A crossed roller bearing carries a robot's forearm in an aluminium housing. Its outer ring is split in two halves, and your part holds them together and in place. 450 a year.

From the bearing's outer face: the ring is 120 mm outside and about 99 mm inside, and stands 0.1 mm proud of the housing's shoulder. That shoulder has sixteen M3 threads, 10 mm deep, on a 127 mm circle, the first at 11.25°, and lies in a bore of 134 mm. Inside, a hub of 91 mm diameter turns. In front, that hub widens to a disc whose face is 8 mm from the bearing and must not touch anything, screw heads included.

In hard moves the forearm tilts the bearing with an estimated 420 Nm. Uneven clamping would make the rollers run tight in places. Grease and some dust are present.

What counts is even pressure on a narrow race in very little depth. The heads of M3 screws are 3 mm high, so of the 8 mm in front of the bearing a 4 mm ring leaves 1 mm of air to the turning disc.

At 4 mm I want steel, which flexes a third as much as aluminium. The tilt lifts the race, on a contact circle of 115.5 mm, with 4 × 420 / (16 × 0.1155) = 910 N at the worst screw. From the screw circle to the middle of the contact is 5.75 mm, which bends that screw's share of the ring with 5.2 Nm, or some 91 N/mm² beside the hole. The ring's rim heels on the shoulder 3.25 mm outside the screws, so the screw itself is pulled with 910 × 9 / 3.25 = 2,500 N. Screws of class 12.9, tightened to 1.8 Nm, clamp with about 3,000 N each, so the race stays held; that bends the ring to some 110 N/mm². C45 bears that easily.

The outside is 133.5 mm, a loose fit in the 134 bore, since the ring need not centre anything. The inside is 111 mm: it covers 4.5 mm of the outer ring and stays 10 mm off the hub.

It is laser cut, drilled 3.4 mm in sixteen places, and ground flat and parallel, because the 0.1 mm of nip is the whole clamping travel. Blackening keeps rust off.

The model, in OpenSCAD:

```openscad
// Roll bearing ring.

$fn = 256;

CLEAR_M3 = 3.4;
ROLL_RACE_OD = 120;
NOSE_BORE = 134;
KEEPER_T = 4;
KEEPER_PCD = 127;
KEEPER_SCREWS = 16;
eps = 0.01;

module ring(pcd, count, start = 0) {
    for (k = [0 : count - 1])
        rotate([0, 0, start + 360 * k / count])
            translate([pcd / 2, 0, 0])
                children();
}

module bush(bore, d, length) {
    difference() {
        cylinder(d = d, h = length);
        translate([0, 0, -eps])
            cylinder(d = bore, h = length + 2 * eps);
    }
}

difference() {
    bush(ROLL_RACE_OD - 9, NOSE_BORE - 0.5, KEEPER_T);
    ring(KEEPER_PCD, KEEPER_SCREWS, 11.25)
        translate([0, 0, -eps])
            cylinder(d = CLEAR_M3, h = KEEPER_T + 2 * eps, $fn = 96);
}
```
